A ride-on floor scrubber has a straight rear axle under its steel floor plate. Through this part the frame rests on the axle, inboard of one rear wheel. Datum: the axle's centre.

- The axle is a 30 mm round bar. It comes up from below with both wheels already on it.
- The floor plate's flat underside lies 150 mm above the datum.
- The wheel's inner face is 15 mm outboard of this part's mid-plane, and the ground is 125 mm below the datum.
- The axle pushes up with as much as 1,400 N, shocks included, and fore and aft with 700 N.
- The axle's ends are fixed to the frame outboard of the wheels. They stop it dropping and take side forces.
- Wet floors, detergent.
- 600 a year.

The axle arrives from below with its wheels on, so a closed hole is out. I cut a slot that is open downward, 30.6 mm wide for the 30 mm bar. Its round top touches the top of the axle, so the floor's push goes straight into the plate.

Laser-cut 5 mm S235, welded to the floor plate and coated with it, is enough: 1,400 N on 30 by 5 mm is 9 MPa. It also leaves 12.5 mm to the wheel.

The plate widens from 64 mm at its foot to 130 mm at the weld. A fore-and-aft shock of 700 N at 150 mm is 105 N m there, or about 7 MPa. Beside the slot's mouth each leg is still about 17 mm wide, and its outer corner is rounded to 6 mm.

The model, in OpenSCAD:

```openscad
// Axle hanger.

$fn = 96;

FLOOR_Z = 280;
REAR_R = 125;
PLATE = 5;
UNDER_Z = FLOOR_Z - PLATE;
AXLE_D = 30;

FOOT = [32, -18];
FOOT_R = 6;
TOP = [65, UNDER_Z - REAR_R];

function mirrored(p) = [-p[0], p[1]];

// Sketch plane with y across and z up.
module side() {
    rotate([90, 0, 90]) children();
}

// Rounded at the foot, sharp at the top.
module outline() {
    hull() {
        offset(r = FOOT_R) offset(delta = -FOOT_R)
            polygon([FOOT, TOP, mirrored(TOP), mirrored(FOOT)]);
        polygon([[0, 0], TOP, mirrored(TOP)]);
    }
}

module axle_slot() {
    hull()
        for (z = [-AXLE_D, -0.3])
            translate([0, z]) circle(d = AXLE_D + 0.6);
}

side()
    linear_extrude(height = PLATE, center = true)
        difference() {
            outline();
            axle_slot();
        }
```
